Two shafts in line carry the drive from a rover's gearbox out to its track sprockets, one to each side. They turn independently at up to 107 rpm. Datum: the rover's centre plane.

- Shared plain bush, 3.52 mm bore, to 10.8 mm.
- Idling gear, 3.55 mm bore, from 11 to 18.3 mm.
- Final gear with a hexagon socket 3.05 mm across flats, from 18.5 to 27 mm, locked by an M3 grub screw.
- Outer bearing, 3.52 mm bore, from 27.2 to 31 mm.
- Sprocket, a push fit with a hexagon socket 2.97 mm across flats, from 47.5 mm. It needs 12 mm of grip; its hub ends at 70 mm.
- Both sprockets are pushed on at once. That force must not reach the gears.
- Torque up to 0.26 N m. A hard landing puts 110 N across it at 61 mm.
- Wet soil and dust. Two a year.

Gear and sprocket both want a hexagon, so I start from bright bar 3 mm across flats and only face and chamfer it. Its corners measure 3.46 mm and run in the 3.52 mm bearings. Bright bar may be up to 0.06 mm undersize, and below 2.97 mm the sprocket would sit loose, so I pick bar that measures at least 2.98 mm across flats.

The torque is easy: about 50 N/mm². Landing decides the material. The sprocket's load acts 30 mm outside the bearing, so 110 x 30 / 2.8 = 1,180 N/mm². Soft stainless bar would bend at about a third of that. Stainless 420, hardened to 48 HRC, yields at about 1,300, and it is passivated against the wet soil.

At 62 mm long, the shaft starts 0.1 mm from the centre plane and gives the sprocket 14.6 mm of grip. When both sprockets are pressed on, the two shafts meet end to end and take the force between them. The ends are chamfered to 2.8 mm so that they enter the tight sockets.

The part in FreeCAD (millimetres):

```python
"""Output shaft, along z. Its inner end is at z = 0, which lies 0.1 mm out from the rover's centre plane."""

import math

import FreeCAD as App
import Part
from FreeCAD import Vector

HEX_AF = 3
HEX_END_D = 2.8
OUTPUT_L = 62


def hexagon(across_flats):
    r = across_flats / 2 / math.cos(math.radians(30))
    points = [
        Vector(r * math.cos(math.radians(60 * i)), r * math.sin(math.radians(60 * i)), 0)
        for i in range(6)
    ]
    return Part.Face(Part.makePolygon(points + [points[0]]))


def plain_rod(d, length, edge):
    rod = Part.makeCylinder(d / 2, length)
    return rod.makeChamfer(edge, [e for e in rod.Edges if isinstance(e.Curve, Part.Circle)])


shaft = hexagon(HEX_AF).extrude(Vector(0, 0, OUTPUT_L))
shaft = shaft.common(plain_rod(HEX_AF + 1, OUTPUT_L, edge=(HEX_AF + 1 - HEX_END_D) / 2))

result = shaft
Part.show(result)
```
